A wire feeder rides on a robot's arm. Its case may stand at welding voltage, and the arm must not. This part carries the feeder on a steel bracket and keeps the two apart. Positions are from the feeder's centre, forward and across, in mm.

- Bracket: a flat top from −197 to 210, ±54 wide, sloping down at 45° beyond. M6 holes at −182 and 190, ±34.
- Feeder: a 330 x 160 case of about 8 kg, with a 2 mm plate on its front. Its floor is 2 mm thick, with M5 x 12 screws at ±122, ±66.
- Four nuts, 8.7 across, stand 3 mm out of its floor at 30 and 115, −34 and −18.
- Hose coupling: a 40 x 64 block to hang behind the bracket, with two M6 screws at −232, ±22.
- Robot accelerations, dust, some damp.
- Build rate: 400 a year.

The part must insulate, hold threads and stay stiff where it overhangs. Phenolic laminate does all three, and a flat board can be routed and tapped with no tooling.

It is 10 mm thick. That gives the feeder's M5 screws two diameters of thread, and they end flush with the underside. They lie at ±66, outside the bracket's flat top and over its slopes, so their tips stay clear of steel.

The M6 screws to the bracket go through plain holes beyond the ends of the case. With 18 mm washers, at least 8 mm remains between them and the feeder. No screw touches both sides.

Four 10 mm holes make room for the nuts under the case, which end 7 mm above the bracket.

The board is 491 x 168 mm. At the rear it runs 85 mm past the bracket, and there the hose coupling hangs from two more M6 screws. The corners are rounded to 10 mm.

CAD program (build123d, mm):

```python
"""Insulating board. x = 0 lies 32 mm behind the feeder's centre, and z = 0 is the board's underside."""

import math
from typing import NamedTuple
from build123d import *

PITCH = {3: 0.5, 4: 0.7, 5: 0.8, 6: 1, 8: 1.25, 10: 1.5, 12: 1.75, 16: 2, 20: 2.5}
CLEARANCE = {3: 3.4, 4: 4.5, 5: 5.5, 6: 6.6, 8: 9, 10: 11, 12: 13.5, 16: 18}


def sign(way):
    return 1 if way[0] == "+" else -1


def across(axis, level=0, a=0, b=0):
    """The plane square to an axis."""
    origin = {"X": (level, a, b), "Y": (a, level, b), "Z": (a, b, level)}[axis]
    plane = {"X": Plane.YZ, "Y": Plane.XZ, "Z": Plane.XY}[axis]
    return Plane(origin, plane.x_dir, plane.z_dir)


def at(way, level=0, a=0, b=0):
    """A place whose z points that way."""
    plane = across(way[1], level, a, b)
    return Location(Plane(plane.origin, plane.x_dir, [sign(way) * (k == way[1]) for k in "XYZ"]))


def grid(first, second):
    return [(a, b) for a in first for b in second]


class Hub(NamedTuple):
    a: float
    b: float
    r: float


def box(a0, a1, b0, b1, r=0):
    return [(a0, b0, r), (a1, b0, r), (a1, b1, r), (a0, b1, r)]


def moved(corners, centre=(0, 0), angle=0, flip=1):
    """An outline or a pattern, mirrored in a (flip = -1), turned and shifted."""
    c, s = math.cos(math.radians(angle)), math.sin(math.radians(angle))
    places = [(centre[0] + flip * p[0] * c - p[1] * s, centre[1] + flip * p[0] * s + p[1] * c, *p[2:]) for p in corners]
    return [Hub(*new) if isinstance(old, Hub) else new for old, new in zip(corners, places)]


class Holes(NamedTuple):
    """Equal holes. kind: drill, flat (a counterbore), ream or tap; a blind one ends in the drill's point."""
    name: str
    way: str
    level: float
    spots: list
    d: float
    depth: float
    kind: str = "drill"
    through: bool = True
    fine: float = 0

    @property
    def pitch(self):
        return self.fine or PITCH[self.d]

    @property
    def pilot(self):
        """Diameter and full depth of the drilled hole."""
        if self.kind == "tap":
            return self.d - self.pitch, self.depth + 2 * self.pitch
        return (self.d - 0.2, self.depth + 1) if self.kind == "ream" else (self.d, self.depth)


class Screws(NamedTuple):
    """Equal screws whose heads bear at a level, and whose threads begin after the grip."""
    d: int
    length: int
    way: str
    level: float
    spots: list
    grip: float
    norm: str = "ISO4762"

    def clear(self, start=0, depth=None):
        return Holes(f"M{self.d} clearance", self.way, self.level - sign(self.way) * start, self.spots, CLEARANCE[self.d], depth or self.grip - start)

    def tapped(self, wall=None):
        depth = wall or math.ceil(self.length - self.grip + 2 * PITCH[self.d])
        return Holes(f"M{self.d} threads", self.way, self.level - sign(self.way) * self.grip, self.spots, self.d, depth, "tap", bool(wall))

    def sunk(self, d, depth):
        return Holes(f"M{self.d} seats", self.way, self.level + sign(self.way) * depth, self.spots, d, depth, "flat", False)

    def seen(self, way, level, spots=None):
        """The same screws in another piece's coordinates."""
        return self._replace(way=way, level=level, spots=spots or self.spots)


BRACKET_SHEET = 4
BRACKET_TOP = 273
INSULATOR_OUTLINE, INSULATOR, CASE_SHEET = box(-250, 241, -84, 84, 10), 10, 2
FEEDER_X, FEEDER_FLOOR = 32, BRACKET_TOP + BRACKET_SHEET + INSULATOR
INSULATOR_WASHER = (6.4, 18, 1.6)  # ISO 7093
INSULATOR_SCREWS = Screws(6, 25, "+Z", FEEDER_FLOOR + INSULATOR_WASHER[2], grid((-150, 222), (-34, 34)), INSULATOR_WASHER[2] + INSULATOR + BRACKET_SHEET)
FEEDER_SCREWS = Screws(5, 12, "+Z", FEEDER_FLOOR + CASE_SHEET, grid((-90, 154), (-66, 66)), CASE_SHEET)  # they end in the board, so the case is insulated from the arm
HOSE_BLOCK = (-200, 0)
HOSE_BLOCK_SCREWS = Screws(6, 25, "+Z", INSULATOR_SCREWS.level, moved([(0, -22), (0, 22)], HOSE_BLOCK), INSULATOR_WASHER[2] + INSULATOR)
WIRE_DRIVE_SPOTS = grid((30, 115), (-34, -18))
INSULATOR_HOLES = [Holes("M6 clearance", "+Z", INSULATOR, INSULATOR_SCREWS.spots + HOSE_BLOCK_SCREWS.spots, CLEARANCE[6], INSULATOR, "flat"),
                   Holes("room for clinch nuts", "+Z", INSULATOR, moved(WIRE_DRIVE_SPOTS, (FEEDER_X, 0)), 10, INSULATOR, "flat"),
                   FEEDER_SCREWS.seen("+Z", INSULATOR + CASE_SHEET).tapped(INSULATOR)]


def arcs(corners, inset=0):
    """An outline, anticlockwise, as (start, middle, end, centre, radius) of each corner; hollow corners have a negative radius."""
    pairs = list(zip(corners, corners[1:] + corners[:1]))
    if sum(p[0] * q[1] - q[0] * p[1] for p, q in pairs) < -1e-6:
        return arcs(corners[::-1], inset)
    headings = []
    for p, q in pairs:
        step = (p.r if isinstance(p, Hub) else 0) - (q.r if isinstance(q, Hub) else 0)
        headings.append(math.atan2(q[1] - p[1], q[0] - p[0]) + math.asin(step / math.dist(p[:2], q[:2])))
    found = []
    for k, corner in enumerate(corners):
        before = headings[k - 1]
        turn = (headings[k] - before) % math.tau
        if not isinstance(corner, Hub) and turn > math.pi:
            turn -= math.tau
        normals = [Vector(math.sin(before + turn * f), -math.cos(before + turn * f)) for f in (0, 0.5, 1)]
        if isinstance(corner, Hub):
            centre, radius = Vector(*corner[:2]), corner.r - inset
        else:
            side = math.copysign(1, turn)
            radius = side * max(corner[2] - side * inset, 0.5) if any(corner[2:]) else 0
            centre = Vector(*corner[:2]) - normals[1] * ((inset + radius) / math.cos(turn / 2))
        found.append((*(centre + n * radius for n in normals), centre, radius))
    return found


def outline(corners, inset=0):
    """The face inside an outline."""
    if len(corners) == 1:
        return Face(Wire.make_circle(corners[0].r - inset, Plane((*corners[0][:2], 0))))
    rounds, edges = arcs(corners, inset), []
    for (start, middle, end, _, radius), following in zip(rounds, rounds[1:] + rounds[:1]):
        if radius:
            edges.append(Edge.make_three_point_arc(start, middle, end))
        edges.append(Edge.make_line(end, following[0]))
    return Face(Wire(edges))


def prism(axis, corners, start, end, mode=Mode.ADD, inset=0):
    return extrude(across(axis, min(start, end)) * outline(corners, inset), abs(end - start), dir=[k == axis for k in "XYZ"], mode=mode)


def turned(axis, profile, a=0, b=0, mode=Mode.ADD):
    """Revolves an outline of (radius, level)."""
    place = Plane(at("+" + axis, 0, a, b))
    return revolve(place.location * (Plane.XZ * outline(profile)), Axis(place.origin, place.z_dir), mode=mode)


def milled(cuts):
    tools = []
    for cut in cuts:
        if cut.top != cut.floor:
            tools.append(prism(cut.way[1], cut.corners, cut.top, cut.floor, Mode.PRIVATE))
        if cut.lead:
            a, b, r = cut.corners[0]
            below = cut.top - sign(cut.way) * cut.lead
            tools.append(turned(cut.way[1], [(0, cut.top), (r + cut.lead, cut.top), (r, below), (0, below)], a, b, Mode.PRIVATE))
    if tools:
        add(tools, mode=Mode.SUBTRACT)


def drilled(patterns, places=(Location(),)):
    tools = []
    for holes in patterns:
        pilot, deep = holes.pilot
        profile = [(0, 0), (holes.d / 2, 0), (holes.d / 2, -holes.depth)]
        if holes.through or holes.kind == "flat":
            profile.append((0, -holes.depth))
        else:
            profile += [(pilot / 2, -holes.depth), (pilot / 2, -deep)] * (deep > holes.depth) + [(0, -deep - pilot / 2 * math.tan(math.radians(20)))]
        hole = turned("Z", profile, mode=Mode.PRIVATE)
        tools += [place * at(holes.way, holes.level, *spot) * hole for place, spot in grid(places, holes.spots)]
    if tools:
        add(tools, mode=Mode.SUBTRACT)


axis = "Z"
corners = INSULATOR_OUTLINE
start = 0
end = INSULATOR
cuts = ()
holes = INSULATOR_HOLES
inset = 0

with BuildPart() as piece:
    prism(axis, corners, start, end, inset=inset)
    milled(cuts)
    drilled(holes)

result = piece.part
```
